Tolerances in a small rotary drive leave a varying gap above its main bearing, and a loose bearing would let the tool rock. This part fills the gap.

- Below it: the bearing's outer ring, 31 mm outside and 26.4 mm inside, in a bore of the same 31 mm.
- Above it: a flat screwed plate, with a recess of 27.7 mm in the middle.
- The gap is between 0.15 and 0.3 mm, measured at assembly.
- A rim of 27.2 mm diameter turns in that recess, 0.3 mm above the ring, and must not be touched.
- An upward pull of 260 N passes through, at rest.
- Grease, and one for each of 3,000 drives a year.

The gap differs from drive to drive, so the useful answer is a set of plain rings from which the fitter picks. The nominal one is 0.2 mm thick. Hard-rolled 301 strip comes flat and in close thicknesses, and one laser program cuts them all.

The outside is 30.8 mm, which drops into the 31 mm bore without catching. The inside is 28 mm, 0.4 mm clear of the turning rim and just outside the plate's recess, so the plate backs its inner edge. That leaves a band 1.4 mm wide with an area of 129 mm². The 260 N pull presses on it with only 2 MPa, so the ring needs no more width.

CAD program (build123d, mm):

```python
"""Bearing shim."""

from build123d import *

SHIM_BORE, SHIM_D, SHIM_T = 28, 30.8, 0.2  # picked from 0.15 to 0.3 so that the plate just nips the outer ring, on which it lies flat

with BuildPart() as shim:
    with BuildSketch():
        Circle(SHIM_D / 2)
        Circle(SHIM_BORE / 2, mode=Mode.SUBTRACT)
    extrude(amount=SHIM_T)

result = shim.part
```
